Between a robot gripper's motor bulkhead and its jaws there is a pair of gears that must run in grease. You're designing the box round them, which also carries the jaws.

Datum: the lead screw's axis on the bulkhead's front face. The screw's gear is Ø70; the motor's is Ø46, 56 mm to one side. Both end 16 mm ahead of the face. The screw leaves forwards through a Ø16 collar with a lip seal 24 × 5. Two jaw plates, each 10 mm thick and 132 mm wide, start 26 mm ahead of the face, with their inner sides 13.2 mm above and below the axis.

The bulkhead is 168 × 88 mm; stay within its outline. Gripping presses the jaws back with 6 kN at the peak, and a jammed opening pulls as hard. Grease gets topped up from outside. Rain and hosing. 40 a year.

The jaw force runs through this box into the bulkhead, so it is a solid milled piece of 6061, 168 × 86 × 26 mm, and not a thin cover. It is anodised.

The gear room is 18 mm deep, which leaves 2 mm ahead of the gears and a front wall of 8 mm. It is Ø76 round the large gear, 3 mm clear, and 50 mm high elsewhere, 2 mm clear of the small one. The room is the same on both sides of the screw.

Six M4 screws hold the jaw plates from inside, with their heads sunk 4 mm into the front wall, so none shows outside and grease covers them. A jammed opening loads them with 6 / 6 = 1 kN each. Four M5 at the corners, 140 × 66 mm apart, take 1.5 kN each into the bulkhead.

The lip seal sits in a Ø24 bore in the front face and runs on the collar. A Ø10 hole in the narrow side opens into the gear room for grease and takes a press-in cap. The flat joints have no ring: flange sealant closes the one with the bulkhead, and those with the jaw plates' ends, where the M4 holes come through.

CAD program (build123d, mm):

```python
"""Gear case. Packed with grease; a lip seal runs on the lead screw's collar.

z runs forward along the lead screw's axis, and the bulkhead's front face is at z = 280. The motor's gear lies toward +x.
"""

from math import acos, atan2, cos, degrees, dist, radians, sin
from build123d import *

EDGE = 0.5  # lead-in chamfer
CLEAR = {3: 3.4, 4: 4.5, 5: 5.5, 6: 6.6, 8: 9, 10: 11}  # clearance holes, ISO 273
SINK = {3: 6, 4: 8, 5: 9.5, 6: 11, 8: 14, 10: 17}  # counterbores for ISO 4762 heads
FRAME = 44
BULKHEAD_FRONT = (262, 280)
BULKHEAD_Y = (78, 84)
GRIP_MOTOR_Y = 56
GEAR_FACE = (288, 296)
GEAR_CASE, GEAR_CASE_SCREWS, JAW_SCREWS = 306, [(x, y) for x in (-70, 70) for y in (-33, 33)], (-52, 0, 52)
GREASE_CAP = (10, 15, 289)
JAW_GAP = 13.2
JAW_PLATE = 10
SCREW_SEAL = (16, 24, 5)
OUT, FLIP = Mode.SUBTRACT, Rot(180, 0, 0)
HANGING = (Align.CENTER, Align.CENTER, Align.MAX)


def frame(origin, x_dir, z_dir):
    return Location(Plane(origin, x_dir=x_dir, z_dir=z_dir))


def polar(radius, angle):
    return radius * cos(radians(angle)), radius * sin(radians(angle))


def spots(points, z=0, down=False):
    return [Pos(x, y, z) * (FLIP if down else Location()) for x, y in points]


def outline(points, radius=0):
    """A polygon; a third number rounds that corner."""
    with BuildSketch() as sketch:
        with BuildLine():
            Polyline(*[p[:2] for p in points], close=True)
        make_face()
        for p in points:
            if size := (p[2] if len(p) > 2 else radius):
                fillet(sketch.vertices().sort_by_distance((*p[:2], 0))[0], size)
    return sketch.sketch


def oblong(x0, x1, y0, y1, radius=0):
    return outline([(x0, y0), (x1, y0), (x1, y1), (x0, y1)], radius)


def normals(circles):
    """Outward angle of each straight run of a band that goes anticlockwise round the circles (x, y, r)."""
    return [degrees(atan2(b[1] - a[1], b[0] - a[0]) - acos((a[2] - b[2]) / dist(a[:2], b[:2]))) for a, b in zip(circles, circles[1:] + circles[:1])]


def wrap(circles, grow=0):
    """The face inside such a band."""
    angles = normals(circles)
    on = lambda c, angle: Vector(c[:2]) + Vector(polar(c[2] + grow, angle))
    with BuildSketch() as sketch:
        with BuildLine():
            for k, c in enumerate(circles):
                ThreePointArc(on(c, angles[k - 1]), on(c, angles[k - 1] + (angles[k] - angles[k - 1]) % 360 / 2), on(c, angles[k]))
                Line(on(c, angles[k]), on(circles[(k + 1) % len(circles)], angles[k]))
        make_face()
    return sketch.sketch


def blended(parts, radius, without=()):
    """Sketches joined, less others, with all sharp corners rounded."""
    with BuildSketch() as sketch:
        for part in parts:
            add(part)
        for part in without:
            add(part, mode=OUT)
        ways = lambda v: [e.tangent_at(t) for e in sketch.edges() for t in (0, 1) if (e @ t - Vector(v)).length < 1e-4]
        sharp = [v for v in sketch.vertices() if len(w := ways(v)) == 2 and abs(w[0].dot(w[1])) < 0.999]
        if sharp:
            fillet(sharp, radius)
    return sketch.sketch


def disc(d, x=0, y=0):
    with BuildSketch() as sketch:
        with Locations((x, y)):
            Circle(d / 2)
    return sketch.sketch


def slot(a, b, width):
    return wrap([(*a, width / 2), (*b, width / 2)])


def slab(sketch, z0, z1, mode=Mode.ADD, at=Location()):
    """Extrudes a sketch between two heights."""
    extrude(at * Pos(0, 0, z0) * sketch, amount=z1 - z0, dir=Plane(at).z_dir, mode=mode)


def round_body(profile, edge=EDGE, mode=Mode.ADD, at=Location()):
    """Revolves a profile of (diameter, z) about z, with its square outer edges chamfered; a third number is that edge's own chamfer."""
    points, broken = [Vector(p[0] / 2, p[1]) for p in profile], []
    sense = sum(a.cross(b).Z for a, b in zip(points, points[1:] + points[:1]))
    for k, p in enumerate(points):
        back, on = points[k - 1] - p, points[(k + 1) % len(points)] - p
        size = profile[k][2] if len(profile[k]) > 2 else edge
        if size and p.X and on.cross(back).Z * sense > 0 and abs(back.dot(on)) < 1e-6 and min(back.length, on.length) >= size * 1.9:
            broken += [p + back.normalized() * size, p + on.normalized() * size]
        else:
            broken.append(p)
    with BuildSketch(Plane.XZ) as section:
        with BuildLine():
            Polyline(*broken, close=True)
        make_face()
    revolve(at * section.sketch, axis=Axis(at.position, Plane(at).z_dir), mode=mode)


def drill(places, d, depth):
    with Locations(*places):
        Cylinder(d / 2, depth, align=HANGING, mode=OUT)


def screw_holes(places, size, depth, sunk=0):
    drill(places, CLEAR[size], depth)
    if sunk:
        drill(places, SINK[size], sunk)


def seat(place, d, depth):
    """A bore with its lead-in."""
    round_body([(0, 0), (d + 2 * EDGE, 0), (d, -EDGE), (d, -depth), (0, -depth)], 0, OUT, place)


def facing(point, way):
    """A place whose z points along way."""
    return frame(point, (0, 1, 0) if abs(way[1]) < 0.5 else (1, 0, 0), way)


JAW_ROOTS = [(x, s * (JAW_GAP + JAW_PLATE / 2)) for s in (-1, 1) for x in JAW_SCREWS]
GREASE_HOLE = facing((BULKHEAD_Y[1], 0, GREASE_CAP[2]), (1, 0, 0))

z0, floor = BULKHEAD_FRONT[1], GEAR_FACE[1] + 2
with BuildPart() as case:
    slab(oblong(-BULKHEAD_Y[1], BULKHEAD_Y[1], 1 - FRAME, FRAME - 1, 6), z0, GEAR_CASE)
    slab(blended([disc(76), slot((-GRIP_MOTOR_Y, 0), (GRIP_MOTOR_Y, 0), 50)], 8), z0, floor, OUT)
    seat(Pos(0, 0, GEAR_CASE), SCREW_SEAL[1], SCREW_SEAL[2] + EDGE)
    drill([Pos(0, 0, GEAR_CASE)], SCREW_SEAL[0] + 2, GEAR_CASE - floor)
    drill([GREASE_HOLE], GREASE_CAP[0], 5)
    screw_holes(spots(GEAR_CASE_SCREWS, GEAR_CASE), 5, GEAR_CASE - z0, 9)
    screw_holes(spots(JAW_ROOTS, floor, True), 4, GEAR_CASE - floor, 4)

result = case.part
```
